- Closes the underside and the nose of a walking robot's front trunk, and carries a small light sensor that looks ahead.
- Datum: x aft, y to the right from the midline, z up from the ground.
- The side plates run from x = -201 to -132 and from z = 62 to 118, with outer faces at y = ±35. Their lower front corners have a 2.5 mm radius.
- Two cross bars rest on the floor and take M3 screws from below at x = -193 and -139, y = ±19.
- The lid's underside is at z = 118.
- The sensor board is 28 × 18 mm and sits on the outside of the nose, held by M2 screws at y = ±11, z = 104. Its lead enters through an 11 mm grommet at y = 0, z = 80.
- Dry indoor use, 5 a year.

Floor and nose meet along one edge, so a single bend makes both from one sheet and no corner joint is needed. I use 5052, which bends well, 2 mm thick, laser cut and folded.

The inner bend radius is 2 mm, so the side plates' 2.5 mm corners clear it and the plates sit down on the floor. The sheet is 70 mm wide and covers their edges.

The nose wall stops at z = 117.5. That 0.5 mm gap lets the lid rest on the side plates even if the bend comes out slightly high.

Four 3.4 mm holes take the bar screws. The nose has two M2 threads for the sensor board, and the 11 mm lead port lies below the board, where the board does not cover it.

The model, in OpenSCAD:

```openscad
// Front floor.

$fn = 96;
eps = 0.01;

CLEAR_3 = 3.4;
BELLY = 62;
SIDE_H = 56;
BACK = BELLY + SIDE_H;
INSIDE = 32;
SIDE_T = 3;
SHEET_T = 2;
BEND_R = 2;
OUTSIDE = INSIDE + SIDE_T;
FRONT_X = [-201, -132];
BAR_HOLE_Y = 19;
FRONT_BARS = [-193, -139];
PORT_D = 11;
NOSE_AMP_Z = BELLY + 36;
AMP_HOLES = [[-11, 6], [11, 6]];

NOSE_HOLES = [for (p = AMP_HOLES) [p[0], NOSE_AMP_Z + p[1]]];
NOSE_PORT = [0, BELLY + 18];
NOSE_TOP = BACK - 0.5;

// Hole going down from z = 0, open at both ends.
module bored(d, depth) {
    translate([0, 0, -depth - eps])
        cylinder(d = d, h = depth + 2 * eps);
}

// Area up to x and z, with its low corner rounded about the origin.
module bend_area(r, x, z) {
    hull() {
        circle(r);
        polygon([[-r, z], [x, z], [x, -r]]);
    }
}

// Sheet with one bend. The inner faces meet at corner [x, z]; run and rise are lengths from there.
module angle_sheet(corner, run, rise, width) {
    x = run - BEND_R;
    z = rise - BEND_R;
    translate([corner[0] + BEND_R, 0, corner[1] + BEND_R])
        rotate([90, 0, 0])
            linear_extrude(width, center = true)
                difference() {
                    bend_area(BEND_R + SHEET_T, x, z);
                    bend_area(BEND_R, x + eps, z + eps);
                }
}

difference() {
    angle_sheet([FRONT_X[0], BELLY], FRONT_X[1] - FRONT_X[0], NOSE_TOP - BELLY, 2 * OUTSIDE);

    for (x = FRONT_BARS, y = [-BAR_HOLE_Y, BAR_HOLE_Y])
        translate([x, y, BELLY])
            bored(CLEAR_3, SHEET_T);

    for (p = NOSE_HOLES)
        translate([FRONT_X[0], p[0], p[1]])
            rotate([0, 90, 0])
                bored(2, SHEET_T);

    translate([FRONT_X[0], NOSE_PORT[0], NOSE_PORT[1]])
        rotate([0, 90, 0])
            bored(PORT_D, SHEET_T);
}
```
